This is the moving plate of a motor's holding brake: springs push it against a friction disc, and a magnet pulls it back. The shaft's axis is the datum; angles count from the right, with the top at 90°.
- Magnet poles: rings of 56 to 69 mm and 92 to 111 mm. At full pull 1.7 mWb must cross between them through this part.
- Friction ring: 76 to 93.5 mm.
- Six springs of 107 N press on a 101.5 mm circle, at 0°, 60° and so on.
- Three fixed posts of 7 mm stand on the same circle at 30°, 150° and 270°. They guide the part and take 11 N m from it.
- Travel is 0.15 mm new and 0.33 mm worn.
- A 53 mm hub turns inside; a 113.8 mm bore surrounds it. Wires cross the top, at least 53 mm above the axis.
- 8,000 a year.

Magnetism sets the thickness. The flux leaves the inner pole through a ring of 69 mm diameter, so 4.8 mm of steel gives π × 69 × 4.8 = 1,040 mm², and 1.7 mWb makes 1.6 T. That is close to where mild steel saturates, so a much thinner plate would weaken the pull.

S235 is magnetically soft enough and blanks cleanly. The outline is flat, so one blanking gives it all: 111 mm outside to cover the outer pole, and a 56 mm bore that clears the hub by 1.5 mm. A straight edge 51 mm above the axis leaves the wires their path.

Three notches, open outward, slide on the posts. They are 7.3 mm wide, so 0.15 mm of play each side keeps the plate from jamming. Each takes 11 N m / 50.75 mm / 3 = 72 N.

Both faces are ground after blanking, because the air gap is only 0.15 mm. Black phosphate protects them.

The model, in build123d:

```python
"""Brake armature."""

from build123d import *

BRAKE_D = 111
BRAKE_BORE = 56
BRAKE_PCD = 101.5
BRAKE_FLAT = 51
ARMATURE_T = 4.8
SPACER_D = 7
SPACER_ANGLE = 30
SPACER_PLAY = 0.3


def brake_outline(bore):
    with BuildSketch() as outline:
        Circle(BRAKE_D / 2)
        Circle(bore / 2, mode=Mode.SUBTRACT)
        with Locations((0, BRAKE_FLAT)):
            Rectangle(BRAKE_D, BRAKE_D, align=(Align.CENTER, Align.MIN), mode=Mode.SUBTRACT)
    return outline.sketch


with BuildPart() as armature:
    with BuildSketch():
        add(brake_outline(BRAKE_BORE))
        with PolarLocations(BRAKE_PCD / 2 + SPACER_D, 3, SPACER_ANGLE):  # notches that slide on the spacers
            SlotCenterToCenter(2 * SPACER_D, SPACER_D + SPACER_PLAY, mode=Mode.SUBTRACT)
    extrude(amount=ARMATURE_T)

result = armature.part
```
